The dome closes the top of a display drone's mock cockpit and should read as a dark glass canopy.

What it must do:
- sit in a round seat 52.4 mm in diameter and 3 mm deep, on a ledge with a 42 mm opening
- look smooth and glossy from every side, with no visible fastening
- weigh little; it carries no load but handling
- stand dry outdoor use

Twelve are needed a year, with no money for a mould.

Gloss shows every ridge, so the skin decides the process. I print the dome in resin, which comes out smoother than sintered powder, and paint it in dark gloss. It needn't be transparent.

The shape is a hemisphere of 26 mm radius on a straight skirt 3 mm high. The skirt fills the seat's depth, so the curve begins just at the rim. At 52 mm across it leaves 0.2 mm all round for glue, which needs no visible fastener. The lower edge rests on the ledge, whose opening is 10 mm smaller than the dome.

An even wall of 1.5 mm keeps it light and still stiff, thanks to the double curvature. The open underside lets resin drain.

CAD program (CadQuery, mm):

```python
"""Dome."""

import math

import cadquery as cq

DOME_R, DOME_T, DOME_SKIRT = 26, 1.5, 3

inner = DOME_R - DOME_T
c45 = math.cos(math.radians(45))

result = (
    cq.Workplane("XZ")
    .moveTo(inner, DOME_SKIRT)
    .lineTo(inner, 0)
    .lineTo(DOME_R, 0)
    .lineTo(DOME_R, DOME_SKIRT)
    .threePointArc(
        (DOME_R * c45, DOME_SKIRT + DOME_R * c45), (0, DOME_SKIRT + DOME_R)
    )
    .lineTo(0, DOME_SKIRT + inner)
    .threePointArc((inner * c45, DOME_SKIRT + inner * c45), (inner, DOME_SKIRT))
    .close()
    .revolve(360, (0, 0, 0), (0, 1, 0))
)
```
